- Locates a battery pack on the flat floor plate of a mobile robot. The pack slides in from behind.
- Datum: under the pack's centre, on the floor plate; x across, y rearward.
- Pack: 190 × 100 × 100 (x, y, z), 3.8 kg, bottom edges rounded 5. It rests on foam 176 × 94, squeezed to 2.
- A strap over the pack has feet 26 wide, centred on y −26. One M5 screw at each of x ±113 clamps foot and tray to the floor plate.
- A separate stop, screwed flat to the floor plate, closes the rear from y 50.
- Posts of 20 diameter stand at (±82, −67).
- The pack pushes forward with 6.5 N on a 10° slope.
- Damp air from wet floors; 200 a year.

The pack needs a floor, a front wall and two fixing points, which one bent sheet gives. I use 2 mm S235, laser cut with a single bend, tumbled and zinc plated.

The floor is 180 wide, so the foam lies wholly on it. It ends at y 48, which lets the rear stop lie flat on the floor plate behind it.

The front lip's inner face is 0.15 mm ahead of the pack. It is 16 high: the pack's underside is at 4 and its rounded edge ends at 9, so 7 mm of flat face bears on the lip. Its outside at y −52 stays nearly 5 mm clear of the posts.

Two ears, 26 wide like the strap's feet, reach out to x ±124 with 5.5 mm holes. The strap's screws hold the tray too, so it needs none of its own.

The part in CadQuery (millimetres):

```python
"""Battery tray."""

import cadquery as cq

BOND = 0.15  # gap between the pack and the front lip
CLEAR = {3: 3.4, 4: 4.5, 5: 5.5, 6: 6.6, 8: 9}
BATTERY = (190, 100, 100)
BATTERY_Y = 147
SHEET_T = 2
BATTERY_LIP = 16
STRAP_Y = 121
STRAP_W = 26
STRAP_SCREW_X = 113
STRAP_END = 124


def folded(front, back, height, t):
    """The section of a sheet t thick, bent up at the front at an inside radius of t."""
    return (
        cq.Workplane("YZ")
        .moveTo(front, height)
        .lineTo(front, 2 * t)
        .tangentArcPoint((front + 2 * t, 0), relative=False)
        .lineTo(back, 0)
        .lineTo(back, t)
        .lineTo(front + 2 * t, t)
        .tangentArcPoint((front + t, 2 * t), relative=False)
        .lineTo(front + t, height)
        .close()
    )


LIP_Y = BATTERY[1] / 2 + BOND + SHEET_T / 2


def tray_ears():
    return (
        cq.Workplane("XY", origin=(0, STRAP_Y - BATTERY_Y, 0))
        .rect(2 * STRAP_END, STRAP_W)
        .extrude(SHEET_T)
        .edges("|Z")
        .fillet(4)
        .cut(
            cq.Workplane("XY", origin=(0, STRAP_Y - BATTERY_Y, 0))
            .pushPoints([(-STRAP_SCREW_X, 0), (STRAP_SCREW_X, 0)])
            .circle(CLEAR[5] / 2)
            .extrude(SHEET_T)
        )
    )


tray = (
    folded(-LIP_Y - SHEET_T / 2, BATTERY[1] / 2 - 2, BATTERY_LIP, SHEET_T)
    .extrude(BATTERY[0] / 2 - 5, both=True)
    .union(tray_ears())
)

result = tray
```
